- Holds two 6.3 kg batteries down in a moving robot; comes off by hand when they are changed.
- Datum: an upright M6 rod midway between the batteries, with a wing nut on top and a spacer sleeve that sets the height.
- Rubber buffers, 14 × 14 mm, sit between part and batteries, centred 72.5 mm to the left and right of the rod. Each pushes up with about 90 N.
- Battery plugs rise 22 mm ahead of the rod and a cable boot 25 mm behind it; stay between them.
- 5 mm leads cross below, so nothing may hang under the buffers' upper face.
- Dry, indoors; small shocks from door sills.
- Yearly need: 40.

Two buffers pushing with 90 N at 72.5 mm bend the part by 6.5 N·m at the rod hole. A flat 40 × 2 mm aluminium strip would reach about 290 MPa there and stay bent. Folding both long edges up to an overall height of 10 mm brings the stress down to about 66 MPa with the same sheet.

The lips point upward, which leaves the underside flat for the buffers and clear for the leads. The width of 40 mm stays 2 mm from the plugs ahead and 5 mm from the boot behind. At 180 mm long it covers both buffers with 10.5 mm to spare at each end.

One 6.6 mm hole in the middle takes the rod, so a single wing nut frees both batteries. The piece is laser-cut, bent twice and powder-coated. The 90 N on each battery is about one and a half times its weight.

The model, in FreeCAD:

```python
"""Battery strap."""

import FreeCAD as App
import Part
from FreeCAD import Vector

CLEAR = {3: 3.4, 4: 4.5, 5: 5.5, 6: 6.6, 10: 11}
THIN = 2
STRAP = (180, 40, 10)


def rounded_block(length, width, bottom, top, radius):
    """A block centred on the Z axis, with its two long bottom edges rounded."""
    block = Part.makeBox(length, width, top - bottom, Vector(-length / 2, -width / 2, bottom))
    edges = [
        e for e in block.Edges
        if abs(e.CenterOfMass.z - bottom) < 1e-6 and abs(e.CenterOfMass.x) < 1e-6
    ]
    return block.makeFillet(radius, edges)


length, width, lip = STRAP

# the inside radius is one thickness
outside = rounded_block(length, width, 0, lip, 2 * THIN)
inside = rounded_block(length, width - 2 * THIN, THIN, lip, THIN)
strap = outside.cut(inside)

hole = Part.makeCylinder(CLEAR[6] / 2, 2 * THIN, Vector(0, 0, -THIN / 2))
strap = strap.cut(hole)

result = strap.removeSplitter()
Part.show(result)
```
